Three bearings carry the hopper hinge and the chain drive that tips it, all on the outer faces of a rover's frame rails. One bracket design should suit all three places. Datum: shaft axis.

- Rail: 40 mm high, its underside 57 mm below the axis. M5 nut slots run along it 27 and 47 mm below the axis.
- Bearing: sealed, 17 × 35 × 10 mm, with a stationary outer ring. The shaft behind it is up to 20 mm thick.
- At the hinge two screw heads, 12 mm across, stand on the rail directly under the axis, at both slot heights.
- Chain pull: up to 2.7 kN, level with the axis. A strut takes it: at that height it butts on the edge of one hinge bracket, and a push screw in its other end presses on the edge of the third bracket.
- A sprocket turns from 21 mm outside the rail's face, and the pin ends of its chain run from 16.5 mm.
- The bracket must slide along the rail to set the chain.
- Dusty surroundings; three a year.

A bearing seat needs a true bore, and three pieces a year justify no casting, so the bracket is milled from a 6061-T6 block. It is 50 × 79 mm and 12 mm thick. With its screws' heads it reaches 14.8 mm from the rail, inside the 16.5 mm to the chain.

The seat is 10 mm deep and bored to N7, which grips the stationary ring. Behind it stays a 2 mm lip with a 31 mm hole. The lip stops the outer ring and clears the 20 mm shaft.

Four 5.5 mm holes, 34 mm apart along the rail and at both slot heights, hold the bracket square. Loosened, it slides for chain setting.

Two 13 mm holes between them pass over the screw heads, so that it lies flat at the hinge. They do no harm at the third place, and one part serves all.

The side edges are straight and leave 7.5 mm beside the bearing, so the strut and its push screw press on flat faces level with the pull. Powder coating leaves the seat bare.

The model, in CadQuery:

```python
"""Bearing bracket."""

import cadquery as cq

CLEAR = {3: 3.4, 4: 4.5, 5: 5.5, 8: 9}  # ISO 273 medium
BEARING_D = 35
BEARING_W = 10
BEARING_PRESS = 0.02
RAIL_Z = 255
RAIL_LOW = RAIL_Z - 20
RAIL_SLOTS = (RAIL_Z - 10, RAIL_Z + 10)
POST_X = 460
HINGE = (POST_X, 292)
BRACKET_W, BRACKET_T, BRACKET_ABOVE, BRACKET_BOLTS, BRACKET_R = 50, 12, 22, 34, 4

BRACKET_SPOTS = [(s * BRACKET_BOLTS / 2, z - HINGE[1]) for s in (-1, 1) for z in RAIL_SLOTS]
BRACKET_RELIEFS = [(0, z - HINGE[1]) for z in RAIL_SLOTS]  # pass the two screw heads on the rail at the hinge
BRACKET_RELIEF_D, BRACKET_LIP_D, BRACKET_BELOW = 13, 31, HINGE[1] - RAIL_LOW

bracket = (
    cq.Workplane("XY")
    .center(0, (BRACKET_ABOVE - BRACKET_BELOW) / 2)
    .rect(BRACKET_W, BRACKET_ABOVE + BRACKET_BELOW)
    .extrude(BRACKET_T)
    .edges("|Z")
    .fillet(BRACKET_R)
    .faces(">Z")
    .workplane(origin=(0, 0, 0))
    .cboreHole(BRACKET_LIP_D, BEARING_D - BEARING_PRESS, BEARING_W)
    .pushPoints(BRACKET_SPOTS)
    .hole(CLEAR[5])
    .pushPoints(BRACKET_RELIEFS)
    .hole(BRACKET_RELIEF_D)
    .faces(">Z")
    .edges(cq.selectors.RadiusNthSelector(-1))
    .chamfer(0.4)
)

result = bracket
```
